A 7 kg survey quadcopter has a frame of two plates 28 mm apart, and this is the lower one (x forward, origin at the centre). M3 screws join it to four arm sockets on the 45° diagonals (radius 103.5 and 127.5, 14.2 to either side; their seats end at radius 131), to leg posts tying both plates at (±18, ±63) and (±18, ±96), each inner post joined by a web to the outer one beside it, and to gimbal posts at (±30, ±54); 2.9 mm screws hold the nose at (99.5, ±55) and aerial hangers at (±53, ±92) and (±44, ±92), with 5.4 mm spigots at (±62, ±92). Walls 2 mm thick have 12 mm tabs at (±35, ±102.5) and (-102.5, ±35), pressed board posts need 4.2 mm at (±22, ±43), grommets 16 mm at (±34, -76), and leg screw heads fill 18 x 16 mm at (0, ±88). It cools four speed controllers, sees 28 N m per leg in landings, and works in drizzle; 200 a year.

Everything here is a flat pattern of holes, so the plate is laser-cut from 1.5 mm 6061-T6, tumbled and anodised black. Aluminium also spreads the controllers' heat.

Alone, a plate this thin would fail: 6 x 28,000 / (212 x 1.5²) = 352 MPa, above the 276 MPa yield. The leg posts and their webs tie it to the upper plate, so the pair works as a deep section and 1.5 mm can stay.

The outline is a 212 mm square. Its corners are cut 133 mm from the centre, which covers the arm sockets' seats with 2 mm to spare. Screw holes are 3.4 mm. The wall slots are 12.8 x 2.25 mm, so the tabs drop in without filing. Two 21 x 19 mm windows clear the leg screws' heads, and the spigot holes are 6 mm. Four 3 mm holes at (±46, ±58) drain the closed belly.

The model, in build123d:

```python
"""Bottom plate."""

from build123d import *

BOTH = (1, -1)
M3_CLEAR = 3.4


def corners(x, y):
    return [(x, y), (-x, y), (-x, -y), (x, -y)]


ARM_ANGLES = (-45, -135, 135, 45)  # front right, rear right, rear left, front left
PLATE = 1.5
SHEET = 2
FRAME_HALF = 106
FRAME_FLAT = 82
WALL_AT = 102.5
WALL_TABS = 35
WALL_TAB = 12
CLINCH_HOLE, GROMMET_HOLE = 4.2, 16  # a harness goes through with its plug, and a split grommet shuts the hole round it
GIMBAL_LEAD_AT, ROD_LEAD_AT = (34, -76), (-34, -76)
DRAIN_AT, DRAIN_D = (46, 58), 3
TUBE_FROM = 100
SOCKET_HOLES, SOCKET_HOLE_X = (3.5, 27.5), 14.2
LEG_Y = 85
LEG_POSTS, LEG_POST_X = (63, 96), 18
BOOM_X = 62
HANGER_Y = 92
HANGER_SCREWS = (9, 18)
HANGER_SPIGOT = 5.4
NOSE_SCREW = (99.5, 55)
BOARD_HOLES = (22, 43)
HANG_AT = (30, 54)


def holes(places, d):
    with Locations(*places):
        Circle(d / 2, mode=Mode.SUBTRACT)


def window(places, wide, high, radius):
    with Locations(*places):
        RectangleRounded(wide, high, radius, mode=Mode.SUBTRACT)


SOCKET_SCREWS = [tuple((Rot(0, 0, a) * Pos(TUBE_FROM + z, side * SOCKET_HOLE_X)).position)[:2] for a in ARM_ANGLES for z in SOCKET_HOLES for side in BOTH]
LEG_POST_PLACES = [p for y in LEG_POSTS for p in corners(LEG_POST_X, y)]
NOSE_SCREWS = [(NOSE_SCREW[0], side * NOSE_SCREW[1]) for side in BOTH]
HANGER_SCREW_PLACES = [p for x in HANGER_SCREWS for p in corners(BOOM_X - x, HANGER_Y)]


def frame_plate():
    """What both plates share: outline, screw holes and the slots for the walls' tabs."""
    with BuildSketch() as plate:
        Rectangle(2 * FRAME_HALF, 2 * FRAME_HALF)
        chamfer(plate.vertices(), FRAME_HALF - FRAME_FLAT)
        fillet(plate.vertices(), 4)
        holes(SOCKET_SCREWS + LEG_POST_PLACES + NOSE_SCREWS, M3_CLEAR)
        window(corners(WALL_TABS, WALL_AT), WALL_TAB + 0.8, SHEET + 0.25, 0.3)
        window([(-WALL_AT, side * WALL_TABS) for side in BOTH], SHEET + 0.25, WALL_TAB + 0.8, 0.3)
    return plate.sketch


with BuildPart() as plate:
    with BuildSketch():
        add(frame_plate())
        holes(HANGER_SCREW_PLACES + corners(*HANG_AT), M3_CLEAR)
        holes(corners(BOOM_X, HANGER_Y), HANGER_SPIGOT + 0.6)
        holes(corners(*BOARD_HOLES), CLINCH_HOLE)
        holes([GIMBAL_LEAD_AT, ROD_LEAD_AT], GROMMET_HOLE)
        window([(0, side * (LEG_Y + 3)) for side in BOTH], 21, 19, 3)  # for the heads of the leg socket's screws
        holes(corners(*DRAIN_AT), DRAIN_D)
    extrude(amount=PLATE)

result = plate.part
```
